An emergency stop button stands on its own post beside a bin stacker. Please design the post.

Below it is a 10 mm foot plate, 120 x 120 mm, anchored to the floor. On top comes an 8 mm plate carrying the button's housing; plate, housing and button together rise 110 mm above your post. The button's top should be between 1,100 and 1,200 mm from the floor.

People will hit it in a hurry and lean on it: allow 300 N sideways at the button, and no more than about 5 mm of movement at the top of the post. A cable is tied to its side. The floor gets wet. One per line makes 15 a year.

300 N at the button acts about 1,150 mm above the foot plate, so the foot sees 345 Nm. A 50 x 50 x 2 hollow section has a modulus of about 5,660 mm³ and bends at 61 MPa, which suits S235.

Movement is closer to its limit. The post's top gives about 4 mm under 300 N, taking the load at its upper end, and slightly more with the button above it. A smaller tube would soon pass 5 mm.

The length is 1,040 mm. With the foot plate and the parts above, the button's top comes to 1,160 mm.

Both ends are sawn square and closed by the welded plates, so water stays out and no edge is left to dress. The flat sides suit cable ties, and there are no holes.

The part in CadQuery (millimetres):

```python
"""Pedestal."""

import cadquery as cq

TRACK_TUBE = (50, 50, 2)
SMALL_FOOT_T = 10
STATION_Z = 1050


def hollow(section):
    """A cold-formed hollow section, with corners of two walls' radius."""
    width, height, wall = section
    return (
        cq.Sketch()
        .rect(width, height)
        .vertices()
        .fillet(2 * wall)
        .reset()
        .face(
            cq.Sketch()
            .rect(width - 2 * wall, height - 2 * wall)
            .vertices()
            .fillet(wall)
            .reset(),
            mode="s",
        )
    )


def sawn(section, length):
    """Tube along x, its ends cut square."""
    return cq.Workplane("YZ").placeSketch(hollow(section)).extrude(length)


def make_pedestal():
    return sawn(TRACK_TUBE, STATION_Z - SMALL_FOOT_T)


result = make_pedestal()
```
